A track on a pool robot is tightened by shifting the rollers that press on its back. Each roller turns on one of these posts, which a mechanic sets by hand.

Along the post's axis, outward from the track's inner edge:

- The chassis has a socket with 24 notches, from −1.6 to −10 mm. It is 29.4 to 32.4 mm across at the mouth and narrows to 29 to 32 mm at the bottom.
- The roller has a bore from −1 to 40 mm, which narrows outward from 22.3 to 21.5 mm.
- The side panel has a plain 15.6 mm hole in line with the socket. It starts at 41 mm, is at least 30 mm deep and narrows slightly. The panel comes off for setting.
- The roller must move at least 2 mm up and 2 mm down from its middle setting, in steps below 1 mm, and stay where it is set.
- Belt load on the roller: 300 N at mid-width.
- Wet, chlorinated.
- 8,000 a year.

An eccentric post adjusts the roller without screws or slides. The foot's 24 teeth lock it in the socket and the tip turns in the panel's plain hole. Both share one axis, while the roller's journal is 2.5 mm off it.

One notch is 15° and moves the journal 0.65 mm. Four notches from the level setting move it 2.5 × sin 60° = 2.2 mm up or down.

The post is moulded in ASA with 3 mm walls round journal and tip, so it cools evenly. It is held at both ends. Over a span of about 53 mm, 300 N gives 4.0 N m. The hollow journal's section modulus is about 730 mm³, so the stress is 5.4 MPa, far below the plastic's strength.

Journal and tip taper slightly for the mould, and the tip has a 1 mm chamfer to find the panel's hole.

CAD program (CadQuery, mm):

```python
"""Tension post. Its foot sits in the chassis and its tip in the side panel. The roller's journal is off centre, so that each notch moves it."""

import math
import cadquery as cq

DRAFT = 0.75
POST_D, POST_THROW, POST_FOOT, POST_NOTCHES, POST_TIP, POST_Z = 22, 2.5, (29, 32), 24, 15.4, (-9.6, -1.6, 40.4, 68)  # eccentric posts that tighten the track


def polar(r, angle):
    return r * math.cos(math.radians(angle)), r * math.sin(math.radians(angle))


def slope(angle):
    return math.tan(math.radians(angle))


def peg(d, length, at=(0, 0, 0), way=(0, 0, 1), draft=DRAFT):
    """A round pin of diameter d at its root, which narrows by the draft."""
    return cq.Solid.makeCone(d / 2, d / 2 - length * slope(draft), length, cq.Vector(*at), cq.Vector(*way))


def around(count, first=0):
    return [first + 360 * k / count for k in range(count)]


def post_foot(top, bottom):
    """The serrations by which a tension post is set."""
    corners = [polar(POST_FOOT[1 - k % 2] / 2, angle) for k, angle in enumerate(around(2 * POST_NOTCHES))]
    # every flank lies equally far from the axis, so the draft scales the outline
    (x0, y0), (x1, y1) = corners[:2]
    reach = (x0 * y1 - x1 * y0) / math.hypot(x1 - x0, y1 - y0)
    scale = 1 - (top - bottom) * slope(1) / reach
    return (
        cq.Workplane("XY", origin=(0, 0, top))
        .polyline(corners)
        .close()
        .workplane(offset=bottom - top)
        .polyline([(x * scale, y * scale) for x, y in corners])
        .close()
        .loft(ruled=True)
    )


foot, shoulder, neck, tip = POST_Z
post = (
    post_foot(shoulder, foot)
    .union(peg(POST_D, neck - shoulder, (POST_THROW, 0, shoulder), draft=0.55))
    .union(peg(POST_TIP, tip - neck, (0, 0, neck), draft=0.55))
    .faces(">Z")
    .edges()
    .chamfer(1)
    .cut(peg(POST_FOOT[0] - 5, shoulder - foot - 3, (0, 0, foot)))
    .cut(peg(POST_D - 6, neck - foot - 3, (POST_THROW, 0, foot), draft=0.55))
    .cut(peg(POST_TIP - 6, tip - neck + 4, (0, 0, tip), (0, 0, -1), 0.55))
)

result = post
```
